Background: a solenoid armature slides toward a fixed pole, and this sleeve lines the space they share inside the coil. It must not offer the magnetic flux a way round the gap.

Requirements, in mm from the sleeve's seat:
- The seat is a round recess, 16.1 across and 1.5 deep, in a steel washer.
- The flange of the fixed core lies at 39.5. Its pole, 14.9 across, reaches back from there to 24.2.
- The armature is 14.8 across and nickel plated. Its tip is at 21 when the valve is shut, and it moves 3 toward the pole.
- The coil's bobbin surrounds the sleeve, with a narrowest bore of 16.2.
- The washer and core are clamped through another part; the sleeve must not take that force.
- 500,000 strokes, dry, up to 80 °C.
- 2,000 are needed each year.

Brass is non-magnetic, so the flux has to cross the working gap, and nickel-plated steel slides on it. A plain length of drawn C260 tube is enough: sawn off, then honed inside.

The outside is 16, which leaves 0.1 across in the seat and 0.2 at the bobbin's narrowest point. The bore is 15. The armature has 0.2 of play in it and the fixed pole 0.1, so both go in freely. The remaining wall is 0.5.

The length is 39.1, against 39.5 between the seat and the core's flange. The 0.4 of end play allows for the saw's tolerance and keeps the clamping force off the thin wall. With 1.5 in the recess at one end and the pole inside the other, the sleeve cannot leave its place.

The part in CadQuery (millimetres):

```python
"""Sleeve."""

import cadquery as cq

SLEEVE_D, SLEEVE_BORE, SLEEVE_SEAT, END_PLAY = 16, 15, 1.5, 0.4
YOKE_L = 38

BOBBIN_L = YOKE_L - END_PLAY
SLEEVE_L = BOBBIN_L + SLEEVE_SEAT

result = (
    cq.Workplane("XY")
    .circle(SLEEVE_D / 2)
    .circle(SLEEVE_BORE / 2)
    .extrude(SLEEVE_L)
)
```
